- Ends a pinion's swing at both ends, 90 degrees apart. One per valve, 3,000 a year.
- Seat: a hexagon on the pinion, 24.9 mm across flats, with one corner cut flat 12.95 from the axis. The cut corner sets the cam's angle, but not which face is up. The cam must not go on wrong.
- Height: 8 mm between the pinion's shoulder and a thrust ring.
- Two M8 screws come in from the rear, 22 mm left and right of the axis. Their flat ends, 6.8 across, stop 10 mm behind it.
- Shut: the cut corner points right and the left screw is touched. Open: 90 degrees anticlockwise, on the right screw.
- Force on a screw: 4.7 kN at 6 bar, at every stroke.
- The cylinder around it leaves a radius of 28.6 mm.

The blows fall on a small spot: 4.7 kN on a 6.8 mm screw end is about 130 MPa. That calls for hardened steel, so the cam is C45. One flat outline, 8 mm thick, can be cut from plate; the hexagon is broached, and the cam is then hardened and ground.

Two flat faces do the stopping. Each lies 10 mm from the axis, level with the screw ends, and they stand at right angles, which gives the 90 degrees. Both meet their screw square on, so the force doesn't push it sideways.

The arm reaches 27.5 mm, far enough to cover nearly all of the screw's end and still 1.1 mm inside the cylinder. Beyond the two faces the outline drops to an 18.5 mm radius hub, which clears the screws and leaves 4 mm outside the hexagon's corners. The hole is 25 mm across flats, 0.1 mm over the pinion's.

The cut corner points straight away from the arm, so either face can be up. With the corner 45 degrees off the arm's centre line, where the brief's pinion has it, the cam also fits upside down; the arm is then 90 degrees out, in the left screw's way, and the valve can't shut.

When shut, the corner points midway between right and rear, and not right as the brief has it. The pinion's designer is therefore asked to turn the hexagon and its cut corner there 45 degrees anticlockwise, seen from above, and that line of the brief must change with them. The two parts must change together: on a pinion that isn't turned, this cam sits 45 degrees out and the valve can't shut.

CAD program (OpenSCAD, mm):

```openscad
// Stop cam.

$fn = 96;

CAM_HEX = 25;
CAM_KEY = 13;
CAM_T = 8;
CAM_HUB = 18.5;
CAM_FACE = 10;
CAM_REACH = 27.5;
CAM_TURN = 45;  // the pinion's hexagon must be turned alike
CAM_FILLET = 0.6;

// A hexagon with one corner cut off, straight away from the arm, so that the
// stop cam fits at one angle only and works with either face up.
module cam_seat(play = 0) {
    rotate(CAM_TURN)
        difference() {
            circle(d = (CAM_HEX - play) / cos(30), $fn = 6);
            translate([CAM_KEY - play / 2, -CAM_HEX / 2])
                square(CAM_HEX);
        }
}

// Its two flat faces meet the adjusters a quarter turn apart. Without them it
// turns all round in the cylinder.
module stop_cam_body() {
    offset(r = -CAM_FILLET) offset(delta = CAM_FILLET)
        offset(r = CAM_FILLET) offset(delta = -CAM_FILLET)
            union() {
                circle(r = CAM_HUB);
                intersection() {
                    circle(r = CAM_REACH);
                    translate([CAM_FACE - 2 * CAM_REACH, CAM_FACE - 2 * CAM_REACH])
                        square(2 * CAM_REACH);
                }
            }
}

module cam() {
    linear_extrude(height = CAM_T)
        difference() {
            stop_cam_body();
            cam_seat();
        }
}

cam();
```
